A circuit board that reads a robot's six position sensors rides on the turning column, and this box protects it from dust, splashes and the motors' electrical noise. The board is 88 × 132 mm with holes on 78 × 122 mm, sits on M3 standoffs 10 mm high, and takes seven plugs from above; all seven screened cables come in through one M32 × 1.5 gland, 36 mm across flats, at a short side. The column offers a flat face with four M6 threads on 30 × 100 mm, a flat lid with a foam gasket closes the top, and 400 boxes are needed a year.

The box has to join the cable screens electrically to the column, so it is metal all round. At 400 a year I mill it from a block of aluminium, which saves a casting mould and gives clean sealing faces.

It measures 104 × 170 × 80 mm. The pocket, 94 × 144 mm, leaves 3 mm beside the board and 6 mm at its ends. Above the board 60 mm remain for the plugs and for the cables to bend down from the gland, whose centre is 54 mm up.

The long walls are 5 mm thick. The short ones are 13 mm, because they hold the lid's four M4 threads and the gland's thread. The floor is 8 mm, enough for the standoffs' threads, and the M6 screws go through it from inside, under the board.

The outside is painted, except for the underside, which stays bare to touch the column's metal.

CAD program (CadQuery, mm):

```python
"""Resolver box."""

import math
import cadquery as cq

PITCH = {3: 0.5, 4: 0.7, 5: 0.8, 6: 1, 8: 1.25, 10: 1.5, 12: 1.75, 14: 1.5, 16: 2, 18: 1.5, 20: 2.5, 32: 1.5}
CLEAR = {3: 3.4, 4: 4.5, 5: 5.5, 6: 6.6, 8: 9, 10: 11, 12: 13.5, 16: 17.5, 20: 22}


def grid(a, b):
    return tuple((u * a / 2, v * b / 2) for u in (-1, 1) for v in (-1, 1))


RDC_W = 104
RDC_L = 170
RDC_H = 80
RDC_WALL = 5
RDC_FLOOR = 8
RDC_SCREWS, RDC_LID_SCREWS, RDC_GLAND_Z, RDC_CORNER = grid(30, 100), grid(90, 156), 54, 8
BOARD_HOLES = grid(78, 122)

CORNER = 10.5  # left by a 20 mm end mill
POINT = math.tan(math.radians(20))  # a 140 degree drill


def tap_drill(m, depth):
    return round(m - PITCH[m], 2), depth + 2 * PITCH[m]


def tap(m, deep):
    core, drilled = tap_drill(m, deep)
    return (
        cq.Workplane("XZ")
        .polyline([(0, -drilled - POINT * core / 2), (core / 2, -drilled), (core / 2, -deep), (m / 2, -deep), (m / 2, 0), (0, 0)])
        .close()
        .revolve(360, (0, 0), (0, 1))
    )


box = cq.Workplane("XY").rect(RDC_W, RDC_L).extrude(RDC_H).edges("|Z").fillet(RDC_CORNER)

# board room
room = (
    cq.Workplane("XY", origin=(0, 0, RDC_FLOOR))
    .rect(RDC_W - 2 * RDC_WALL, RDC_L - 26)
    .extrude(RDC_H - RDC_FLOOR + 1)
    .edges("|Z")
    .fillet(CORNER)
)
box = box.cut(room)

# lid threads
lid_thread = tap(4, 12)
for x, y in RDC_LID_SCREWS:
    box = box.cut(lid_thread.translate((x, y, RDC_H)))

# screw holes
box = box.cut(cq.Workplane("XY").pushPoints(RDC_SCREWS).circle(CLEAR[6] / 2).extrude(RDC_FLOOR + 1))

# standoff threads
box = box.cut(cq.Workplane("XY").pushPoints(BOARD_HOLES).circle(3 / 2).extrude(RDC_FLOOR + 1.5))

# M32x1.5 gland thread
box = box.cut(cq.Workplane("XZ", origin=(0, RDC_L / 2, RDC_GLAND_Z)).circle(32 / 2).extrude(17))

result = box
```
